Under the outer link of a lifting arm hang a hoist and its electrics. This part is the near wall of the cover round them. Sizes run forward from the elbow's axis and down from the link's underside.

- The link is a box tube with corners of 10 mm radius, whose rear end is at -74 mm. Its side has M5 threads at -40, 425 and 890 mm, 14 mm above the underside.
- To be enclosed: the hoist, 145 mm deep between 200 and 416 mm, with its motor behind it, 125 mm deep from 18 mm on; electrics, 99 mm deep up to 551 mm; a front plate, 85 mm deep, that ends at 925 mm.
- Cables run along the cover's floor.
- A bent strip of sheet forms floor and rear wall. It follows this part's edge and is welded to it.
- People walk below, so no more depth than needed.
- Splashes and dust stay out. No load but handling. 150 a year.

The wall only encloses, so 1.5 mm DC01 sheet is enough, laser-cut flat. The welded strip stiffens its edge.

The outline follows the contents. It is 157 mm deep as far as 350 mm, which leaves about 10 mm between the hoist and the floor sheet for cables. From there the lower edge rises to 90 mm at the front plate, 925 mm out, and the floor still passes about 3 mm under the hoist's front corner. That gives headroom back where the shallower electrics hang. The rear edge is flush with the tube's end, and its lower corner is cut off by 40 mm.

The top edge laps 22 mm over the tube's side and lies flat on it. The seal, a 5 mm foam cord, fits in the wedge between this wall and the tube's round corner. Three 5.5 mm holes in this lap take M5 screws, and the cover can come off. All corners have a 3 mm radius, which matches the outside of the strip's bends. It is painted with the finished cover.

The model, in CadQuery:

```python
"""Cover side, drawn flat: x runs forward from the elbow's axis, y up from the link's underside, z away from the link. OUTER_Z, COVER_Z and COVER_FRONT_Z are heights above the floor."""

import cadquery as cq

CLEAR = {3: 3.4, 4: 4.5, 5: 5.5, 6: 6.6, 8: 9, 10: 11, 12: 13.5}  # ISO 273 medium
OUTER_H = 100
OUTER_Z = 1895
OUTER_BOTTOM = OUTER_Z - OUTER_H / 2
OUTER_REAR = 70
REAR_PLATE_T = 4
COVER_T, COVER_BEND, COVER_LAP, COVER_Z, COVER_CHAMFER = 1.5, 1.5, 22, 1688, 40
COVER_KNEE, COVER_FRONT, COVER_FRONT_Z = 350, 925, 1755
COVER_REAR = -OUTER_REAR - REAR_PLATE_T
COVER_SCREWS = [(x, OUTER_BOTTOM + 14) for x in (-40, 425, 890)]
BELLY = [(COVER_REAR, OUTER_BOTTOM - 1), (COVER_REAR, COVER_Z + COVER_CHAMFER), (COVER_REAR + COVER_CHAMFER, COVER_Z), (COVER_KNEE, COVER_Z), (COVER_FRONT, COVER_FRONT_Z)]

top = OUTER_BOTTOM + COVER_LAP
corners = [(COVER_REAR, top), *BELLY[1:], (COVER_FRONT, top)]
side = (
    cq.Workplane("XY")
    .polyline([(x, z - OUTER_BOTTOM) for x, z in corners])
    .close()
    .extrude(COVER_T)
    .edges("|Z")
    .fillet(COVER_BEND + COVER_T)
    .faces(">Z")
    .workplane(origin=(0, 0, 0))
    .pushPoints([(x, z - OUTER_BOTTOM) for x, z in COVER_SCREWS])
    .hole(CLEAR[5])
)

result = side
```
